This tail fin carries a drone's foot, for parking and landing, at two diagonally opposite corners.

Datum: body axis, z from the floor; x and y below are for the upper left corner.
- Body radius 54.5 mm at z 24, 60.3 at z 45, 64.5 at z 75, 67.2 at z 113.
- M2.5 threads in the skin at z 50 and 92, 83.5° round from the top.
- The skin has two sockets for tongues 12 x 1.6 mm, 6 mm deep, centred at (-46.9, -35.1, 35.2) and (-47.1, -45.6, 83.5). Both run inward along (0.5, 0.87, 0), their long side along (0.09, -0.05, 0.99).
- The foot's flat face lies at y -92, with 2.2 mm tapping screws at x -98, z 17.5 and 41, and a third through its 8 x 4.6 mm tenon at (-74, -85, 22).
- The tail cap, below z 24, must slide off past the fin.
- Landing: 200 N at x -88, toward the body.
- 200 a year.

The landing force acts well outboard of the fin's root. It presses the outboard wall onto the body and lifts the inboard wall off it: about 200 x 23/20 = 230 N of lift.

So two tabs, 12 mm long and 1.6 mm thick, carry the inboard wall on through the skin into the sockets. About 5.4 mm of each lies under the skin. Bonded on both faces they offer 2 x 2 x 12 x 5.4 = 259 mm², and the glue sees about 0.9 MPa in shear on average. Both tabs point the same way, so the fin pushes straight in. Two M2.5 screws through a 1.6 mm flange hold the outboard side.

The fin is a tapered hollow box with walls of 0.9 mm (the upper one) to 1.2 mm, open at both ends, which PA12 sintering gives without a core. The foot's tenon enters the open tip, where a lug takes two screws. The lower edge clears the tail cap's radius by 0.3 mm, so the cap slides off.

The part in CadQuery (millimetres):

```python
"""Left tail fin."""

import math
import cadquery as cq

HULL = [(0, 45.5), (24, 54.5), (45, 60.3), (75, 64.5), (113, 67.2), (150, 69), (195, 70), (380, 70), (430, 69.4), (474, 68),
        (530, 64.8), (582, 60.3), (617, 54.8), (651, 47.8), (686, 39.4), (720, 29.9), (730, 26.4)]  # height, radius
TAIL_SEAM = 24
WALL = 1.1
FLANGE = 1.6
BED = 0.05
GROOVE = 0.6
GROOVE_DEPTH = 0.3
CLEAR = {2: 2.4, 2.2: 2.6, 2.5: 2.9, 3: 3.4}  # clearance holes
LEAD_IN = 0.3
PILOT = 1.75
FOOT_Y = -92
FOOT_WEB = 2
TAIL_FIN = [((44.5, -50, 111), (79, FOOT_Y, 51)), ((65, -16, 113.5), (94, FOOT_Y, 40)),
            ((52, -8, 16), (85, FOOT_Y, 4.5)), ((45, -33, 27), (78.5, FOOT_Y, 13.5))]
FIN_LINE = [(0.05, 0.04), (0.96, 0.04), (0.96, 0.92)]  # shares of the inboard face, along and up
TAB_AT, TAB_ANGLE, TAB_LEAN = [(0.02, 0.1), (0.035, 0.69)], 30, 6  # two tabs carry that wall on through the skin
TAB_W, TAB_T, TAB_IN, TAB_OUT, TAB_INSET = 12, 1.6, 6, 5, 0.7  # their length in the hull and in the fin; depth under that face
FOOT_SCREWS = [(98, 41), (98, 17.5)]
TIE_Z = 92


def hull_r(z):
    """The hull's radius at a height, on a curve through HULL that never overshoots."""
    rates = [(b[1] - a[1]) / (b[0] - a[0]) for a, b in zip(HULL, HULL[1:])]
    slopes = [rates[0], *(2 * p * q / (p + q) if p * q > 0 else 0 for p, q in zip(rates, rates[1:])), 1.15 * rates[-1]]
    k = min(max(sum(row[0] <= z for row in HULL) - 1, 0), len(rates) - 1)
    (z0, a), (z1, b) = HULL[k], HULL[k + 1]
    t, h = (z - z0) / (z1 - z0), z1 - z0
    return (1 + 2 * t) * (1 - t) ** 2 * a + t * (1 - t) ** 2 * h * slopes[k] + t * t * (3 - 2 * t) * b + t * t * (t - 1) * h * slopes[k + 1]


def hull_slope(z):
    return 50 * (hull_r(z + 0.01) - hull_r(z - 0.01))


def polar(r, degrees):
    return r * math.cos(math.radians(degrees)), r * math.sin(math.radians(degrees))


def on_hull(angle, z):
    """A plane on the skin, its z outward and its y toward the nose."""
    c, s = polar(1, angle)
    return cq.Plane((hull_r(z) * s, -hull_r(z) * c, z), (c, s, 0), (s, -c, -hull_slope(z)))


def flat_on(frame, x, y, z=0):
    """A plane parallel to another, its origin given in the other's coordinates."""
    return cq.Plane(frame.toWorldCoords((x, y, z)), frame.xDir, frame.zDir)


FRONT = cq.Plane.named("XZ")


def tail_fin_face(along, up):
    """A point of the tail fin's inboard face, from root to tip and from trailing to leading edge."""
    lead, trail = (cq.Vector(a) + (cq.Vector(b) - cq.Vector(a)) * along for a, b in (TAIL_FIN[0], TAIL_FIN[3]))
    return trail + (lead - trail) * up


TAIL_FIN_SCREWS = [on_hull(83.5, 50), on_hull(83.5, TIE_Z)]
TENON_SCREW = cq.Plane(tail_fin_face(0.87, 0.15), tail_fin_face(1, 0.15) - tail_fin_face(0, 0.15),
                       (tail_fin_face(0.87, 1) - tail_fin_face(0.87, 0)).cross(tail_fin_face(0, 0.15) - tail_fin_face(1, 0.15)))
TAB_WAY = cq.Vector(*polar(1, TAB_ANGLE - 90))
TABS = [cq.Plane(tail_fin_face(*at), cq.Vector(*polar(1, TAB_ANGLE)), TAB_WAY).rotated((0, 0, TAB_LEAN)) for at in TAB_AT]
WEB_SCREWS = [flat_on(FRONT, x, z, FOOT_WEB - FOOT_Y) for x, z in FOOT_SCREWS]


def boss(planes, d, z0, z1):
    """A cylinder from z0 to z1 along each plane's normal."""
    cylinders = cq.Workplane()
    for plane in planes:
        cylinders.add(cq.Workplane(plane).transformed(rotate=(0, 0, 37), offset=(0, 0, z0)).circle(d / 2).extrude(z1 - z0))
    return cylinders


def block(plane, xs, ys, zs):
    return (cq.Workplane(plane).pushPoints([(xs[0], ys[0], zs[0])])
            .box(xs[1] - xs[0], ys[1] - ys[0], zs[1] - zs[0], centered=False))


def hull(z0, z1, inset=0.0):
    """The solid hull between two heights, so far under the skin."""
    heights = [z0, *(z for z, r in HULL if z0 + 2 < z < z1 - 2), z1]
    knots = [(cq.Vector(hull_r(z) - inset * math.hypot(1, hull_slope(z)), z), cq.Vector(hull_slope(z), 1).normalized()) for z in heights]
    outline = cq.Workplane("YZ").moveTo(0, z0).lineTo(knots[0][0].x, z0)
    for (a, way_a), (b, way_b) in zip(knots, knots[1:]):
        third = (b - a).Length / 3
        outline = outline.bezier([a + way_a * third, b - way_b * third, b], includeCurrent=True)
    return outline.lineTo(0, z1).close().revolve(360, (0, 0, 0), (0, 1, 0))


def sector(a0, a1, z0, z1):
    """A wedge of the hull's angles."""
    corners = [(0, 0), *(polar(100, a - 90) for a in (a0, a1))]
    return cq.Workplane("XY", origin=(0, 0, z0)).polyline(corners).close().extrude(z1 - z0)


def patch(a0, a1, z0, z1, thickness=FLANGE):
    """Stock for a flange on the skin; the hull is cut from it afterwards."""
    return hull(z0 - 1, z1 + 1, -thickness).intersect(sector(a0, a1, z0, z1))


def fin_tab(seat):
    """A tail fin's tab, chamfered at its end in the hull."""
    tab = block(seat, (TAB_INSET, TAB_INSET + TAB_T), (-TAB_W / 2, TAB_W / 2), (-TAB_IN, TAB_OUT))
    return tab.faces(cq.selectors.DirectionMinMaxSelector(TAB_WAY, False)).edges().chamfer(LEAD_IN)


def wedge(edges, planes, radius, inset=0.0):
    """A ruled solid with four long edges, between two planes."""
    outlines = []
    for plane in planes:
        corners = []
        for a, b in edges:
            start, way = cq.Vector(a), cq.Vector(b) - cq.Vector(a)
            corners.append(start + way * ((plane.origin - start).dot(plane.zDir) / way.dot(plane.zDir)))
        outline = cq.Wire.makePolygon(corners, close=True)
        if inset:
            outline = outline.offset2D(-inset, "intersection")[0]
        face = cq.Face.makeFromWires(outline)
        outlines.append(face.fillet2D(radius, face.Vertices()).outerWire())
    return cq.Workplane(obj=cq.Solid.makeLoft(outlines, True))


def tenon(play):
    return block(TENON_SCREW, (-4 - play, 16), (-4 - play, 4 + play), (-6.2 - 2 * play, -1.6))


def fin_lines():
    """The panel line on the tail fin's inboard face, along its trailing edge and its tip."""
    corners = [tail_fin_face(*at) for at in FIN_LINE]
    lines = [(cq.Plane(a, b - a, (b - a).cross(TENON_SCREW.zDir).cross(b - a)), (b - a).Length) for a, b in zip(corners, corners[1:])]
    return [block(plane, (0, length), (-GROOVE / 2, GROOVE / 2), (-1, 1)) for plane, length in lines]


def make_right_tail_fin():
    root = cq.Plane((*polar(38, -45), 0), (0, 0, 1), (*polar(1, -45), 0))
    tip = flat_on(FRONT, 0, 0, -FOOT_Y)
    beyond = [flat_on(root, 0, 0, -1), flat_on(tip, 0, 0, 0.5)]

    fin = wedge(TAIL_FIN, [root, tip], 1.6)
    core = wedge(TAIL_FIN, beyond, 1.3, GROOVE_DEPTH)
    for line in fin_lines():
        fin = fin.cut(line.cut(core))
    fin = fin.union(patch(68, 89, 44, 98))
    # lug for the foot's two screws
    lug = cq.Workplane(tip).polyline([(86, 13), (101.5, 13.5), (101.5, 45), (86, 45)]).close().extrude(-2)
    fin = fin.union(lug).union(boss(WEB_SCREWS, 6, -FOOT_WEB - 6, -FOOT_WEB - 1))
    fin = fin.cut(wedge(TAIL_FIN, beyond, 0.5, WALL + 0.15))
    fin = fin.cut(hull(TAIL_SEAM - 1, 160, -BED))
    fin = fin.cut(boss([cq.Plane.named("XY")], 2 * hull_r(TAIL_SEAM) + 0.6, 0, TAIL_SEAM + 2))  # the tail cap comes off past it
    for seat in TABS:  # a landing lifts the inboard wall off the skin; the tabs hold it, with their glue in shear
        fin = fin.union(fin_tab(seat))
    fin = fin.union(boss([TENON_SCREW], 6, -2, -0.6))
    fin = fin.cut(tenon(0.2))
    fin = fin.cut(boss(TAIL_FIN_SCREWS, CLEAR[2.5], -1, 3))
    fin = fin.cut(boss(WEB_SCREWS, PILOT, -9, 0))
    fin = fin.cut(boss([TENON_SCREW], CLEAR[2.2], -2, 1))
    return fin.cut(boss([TENON_SCREW], 4.6, 0, 2))


piece = make_right_tail_fin()

result = piece.mirror("YZ")
```
